- Turning outer shell of a motor: holds fourteen magnets and closes their magnetic circuit.
- Heights are from the end that sits on the rear cap.
- Cap: 50 mm outside, with a 46.05 mm spigot reaching up to 8 mm.
- Magnets: arcs of 45.94 mm outside diameter, from 6 to 36 mm, poles alternating. Between neighbours the shell carries about 0.08 mWb.
- Fixed base: its face lies at 45.5 mm, and a 45.4 mm skirt reaches down to 43 mm. Neither may touch.
- Outside diameter: 55 mm at most.
- 7,200 rpm, where each magnet presses outward with 52 N; 1.9 N m to the cap.
- Road grit and spray.
- 5,000 pieces a year.

Since the shell closes the magnetic circuit, it has to be magnetic steel; S235 is cheap and comes as seamless tube. Bore and outside are turned in one chucking, so the wall is even and the rotor needs little balancing.

The wall is 2 mm: 0.08 mWb through 2 × 30 mm is about 1.3 T. At 1 mm it would be 2.7 T, beyond what the steel carries. The outside is 50 mm, flush with the cap.

The 46 mm bore is 0.05 mm tight on the spigot and runs on to the end of the magnets. Beyond them it opens to 46.4 mm, which leaves 0.5 mm round the skirt and is no fit, so it can be coated against rust like the outside. At 45 mm long the can stops 0.5 mm short of the base, a narrow way in for grit. Chamfers at both mouths help cap, magnets and skirt to enter.

The model, in FreeCAD:

```python
"""Can. The end that sits on the cap at z = 0."""

import FreeCAD as App
import Part
from FreeCAD import Vector

BODY_D = 50
EDGE = 0.2  # broken edges
LEAD_IN = 0.3  # mouths and ends that are pushed together
CAN_LENGTH = 45
CAN_BORE = 46
CAN_LEAD_IN = 0.5
MOUTH_BORE, MOUTH_DEPTH = 46.4, 8.5  # the bore beyond the magnets is no fit, and is coated like the outside

step = CAN_LENGTH - MOUTH_DEPTH
section = [
    (CAN_BORE / 2 + CAN_LEAD_IN, 0),
    (BODY_D / 2 - EDGE, 0),
    (BODY_D / 2, EDGE),
    (BODY_D / 2, CAN_LENGTH - EDGE),
    (BODY_D / 2 - EDGE, CAN_LENGTH),
    (MOUTH_BORE / 2 + LEAD_IN, CAN_LENGTH),
    (MOUTH_BORE / 2, CAN_LENGTH - LEAD_IN),
    (MOUTH_BORE / 2, step),
    (CAN_BORE / 2, step - CAN_LEAD_IN),
    (CAN_BORE / 2, CAN_LEAD_IN),
]
points = [Vector(r, 0, h) for r, h in section]
face = Part.Face(Part.makePolygon(points + points[:1]))
can = face.revolve(Vector(0, 0, 0), Vector(0, 0, 1), 360)

result = can
Part.show(result)
```
